- Purpose: keep a robot's battery from sliding out rearward, and let a technician free it with one hand tool.
- Datum: middle of the battery's rear face at floor-plate level; y rearward, z up, in mm.
- The battery is 110 wide. Its handle starts at z 43 and its plugs lie above that; both must stay usable with the part in place.
- Two steel legs stand behind it, 116 apart and 26 wide each. Their rear faces are at y 33, with M5 threads at x ±71, z 19.
- A foam pad, 90 x 24 and 10 thick, lies between this part and the battery and should be squeezed by 3.
- A cover closes the bay at y 43.
- A knock pushes the battery back with about 100 N.
- 300 are needed a year.

The legs' screw faces lie 33 mm behind the battery, while the squeezed pad is only 7 mm thick. So the part has to reach forward between the legs. A hat section does that in one strip of 2 mm DC01, laser cut, folded and zinc plated.

Its crown is 108 mm wide, which leaves 4 mm to each leg, and the hat is 28 mm deep. The feet run out to the legs' outer edges and take one M5 screw each, so two screws free the battery.

The strip is 28 mm high. Centred on the screws it ends 10 mm below the handle. With 100 N spread over the crown, taken as a simple beam, 100 x 108/8 = 1.35 N m on 28 x 2²/6 = 18.7 mm³ gives 72 MPa, about half of what the sheet bears.

CAD program (CadQuery, mm):

```python
"""Battery retainer. Screwed to the two legs behind the battery, it presses the battery forward through its pad.

It is drawn lying on its feet: y is up in the robot and z points forward, to the battery. The origin lies midway between
the screws on the feet's rear faces, at the brief's y 35, z 19. LEG_Y, PAD_Y and the battery's ends are measured rearward
from the robot's wheel axle, 200 in front of the battery's rear face.
"""

import cadquery as cq

BRACKET_T = 2
CLEARANCE = {3: 3.4, 4: 4.5, 5: 5.5, 6: 6.6, 8: 9}
LEG_X = 71
LEG_W = 26
LEG_Y = 233
BATTERY = (110, 262, 86)
BATTERY_FRONT = -62
BATTERY_REAR = BATTERY_FRONT + BATTERY[1]
RETAINER_W = 108
RETAINER_H = 28
PAD_T = 10
PAD_SQUEEZE = 3
PAD_Y = BATTERY_REAR + PAD_T - PAD_SQUEEZE


def hat(width, height, foot, t, length):
    """A hat that stands on its two feet, width and height outside, with t inside each bend."""
    x = width / 2
    half = [(x - t, height - t), (x - t, 0), (x + foot, 0), (x + foot, t), (x, t), (x, height)]
    inside = cq.selectors.BoxSelector((-x - 1, -length, t / 2), (x + 1, length, height - t / 2))
    outside = cq.selectors.BoxSelector((-x - 1, -length, -1), (x + 1, length, height + 1))
    return (
        cq.Workplane("XZ")
        .polyline(half + [(-u, v) for u, v in half[::-1]])
        .close()
        .extrude(length / 2, both=True)
        .edges("|Y")
        .edges(inside)
        .fillet(t)
        .edges("|Y")
        .edges("<Z or >Z")
        .edges(outside)
        .fillet(2 * t)
    )


retainer = (
    hat(RETAINER_W, LEG_Y + BRACKET_T - PAD_Y, LEG_X + LEG_W / 2 - RETAINER_W / 2, BRACKET_T, RETAINER_H)
    .faces("<Z")
    .workplane(origin=(0, 0, 0))
    .pushPoints([(-LEG_X, 0), (LEG_X, 0)])
    .hole(CLEARANCE[5])
)

result = retainer
```
